- Job: close the underside of a sheet-steel service housing that holds a grease pump and terminals.
- Datum: the edge toward the pedestal, which stays free.
- Front and back walls: inner faces 226.4 mm apart. End wall: inner face at 921.7 mm. This piece is joined to all three.
- The pump hangs on the back wall with its centre at 334 mm. Leaked grease and condensed water must not collect below it.
- Nothing stands on this piece; pump and terminals hang on the walls.
- Surroundings: oily mist.
- 60 a year.

Nothing rests on the floor, so it only has to close the box and keep its walls square. A flat sheet of DC01, 2.28 mm thick, does both. It is heavy enough for clean corner welds along two metres of seam without much warping. It measures 921.7 x 226.4 mm and fits between the walls, so its edges locate them for welding.

There are no flanges. The walls already stiffen three sides, and bends would only add steps to a piece that is welded in.

A 10 mm drain hole lies 334 mm from the free edge and midway between the walls, in line with the pump. Water and thin oil can run out there. Grease can't: it is too stiff to creep across a flat floor to a hole. For grease the drain alone therefore misses the need, and whatever leaks must be wiped out from below the pump, through the door in the front wall, each time the pump is refilled.

Outline and hole are laser-cut in one pass. Powder coating follows after welding, so it covers the seams too.

CAD program (CadQuery, mm):

```python
"""Housing floor. Has a drain at the pump. Drawn where it sits in the machine: the free edge is at x = 426, the end wall toward +x, the underside at z = 0"""

import cadquery as cq

SHEET = 2.28
PLATE = 9.53
FOOT_X = (-110, 420)
SIDE_Y = (355, 605)
INSIDE_Y = (SIDE_Y[0] + PLATE, SIDE_Y[1] - PLATE)
HOUSING_END = 1350
PUMP = (760, 100)

x0, x1 = FOOT_X[1] + 6, HOUSING_END - SHEET
y0, y1 = INSIDE_Y[0] + SHEET, INSIDE_Y[1] - SHEET

floor = (
    cq.Workplane("XY", origin=(x0, y0, 0))
    .box(x1 - x0, y1 - y0, SHEET, centered=False)
    .faces(">Z")
    .workplane(origin=(PUMP[0], sum(INSIDE_Y) / 2, SHEET))
    .hole(10)
)

result = floor
```
